Three cranks on the 30 mm main shaft of a circuit breaker each close one pole, so 3,600 are needed a year. From the shaft's axis, the link's pin lies at 32 mm; it turns in a lined bush 12 mm outside, 10 mm inside and 10 mm wide, and the link's fork straddles the crank with a gap of 11 mm that ends 14 mm from the pin. The fork's cheeks are 20 mm wide and reach 11 mm past the pin at their open end, with square corners. The shaft swings 40° for 10,000 operations, and when closed each link presses with 1.8 kN; all three cranks must stand at the same angle, or the poles close at different moments.

The crank is a flat lever, laser cut from 10 mm S355 and welded to the shaft. Its thickness equals the bush's width, so the bush is supported over its whole length, and 0.5 mm stays free on each side in the fork. The load on the bush is 1,800 N / (10 × 10 mm) = 18 MPa.

Round the pin the eye has a radius of 11 mm. That leaves 5 mm of wall outside the bush and 3 mm to the bottom of the fork. Round the shaft the radius is 23 mm, which gives about 8 mm of metal as a base for the weld. Toward the pin the weld must be left out: the fork's corner lies √(10² + 11²) = 14.9 mm from the pin, so in mid-swing it passes 17.1 mm from the shaft's axis, only 2.1 mm off the shaft, and would strike a 4 mm fillet. Each face is therefore welded all round except for 30° on either side of the line to the pin. The 78 mm that remain on each face are ample: 1,800 N × 32 / 15 = 3.8 kN on 2 × 78 × 2.8 mm² is 9 MPa. Straight flanks join the two, so the lever is widest where it bends most.

The shaft's hole is 30.1 mm, for an easy fit before welding. The bush's hole is reamed to 12 mm beforehand; a jig pins each crank by that hole while it is welded, which sets all three to one angle. Crank and shaft are then zinc plated together.

The model, in FreeCAD:

```python
"""Pole crank."""

import math
import FreeCAD as App
import Part
from FreeCAD import Vector

MAIN_D = 30
LINK_BUSH = (12, 10, 10)
POLE_CRANK_R = 32
CRANK_T = 10
HUB_R = 21


def polar(radius, angle, centre=(0, 0)):
    return Vector(0, centre[0] + radius * math.cos(math.radians(angle)), centre[1] + radius * math.sin(math.radians(angle)))


def lever_outline(*eyes):
    """The outline that wraps eyes (u, radius) in a row along u."""
    (u0, r0), (u1, r1) = eyes
    lean = math.degrees(math.acos((r0 - r1) / (u1 - u0)))
    a, b = polar(r0, -lean, (u0, 0)), polar(r1, -lean, (u1, 0))
    c, d = polar(r1, lean, (u1, 0)), polar(r0, lean, (u0, 0))
    return Part.Face(Part.Wire([
        Part.LineSegment(a, b).toShape(),
        Part.Arc(b, polar(r1, 0, (u1, 0)), c).toShape(),
        Part.LineSegment(c, d).toShape(),
        Part.Arc(d, polar(r0, 180, (u0, 0)), a).toShape(),
    ]))


reach = POLE_CRANK_R
tip = 11
hole = LINK_BUSH[0]
thickness = CRANK_T
hub = HUB_R + 2

arm = lever_outline((0, hub), (reach, tip)).extrude(Vector(thickness, 0, 0))
arm = arm.cut(Part.makeCylinder((MAIN_D + 0.1) / 2, thickness, Vector(0, 0, 0), Vector(1, 0, 0)))
arm = arm.cut(Part.makeCylinder(hole / 2, thickness, Vector(0, reach, 0), Vector(1, 0, 0)))

result = arm
Part.show(result)
```
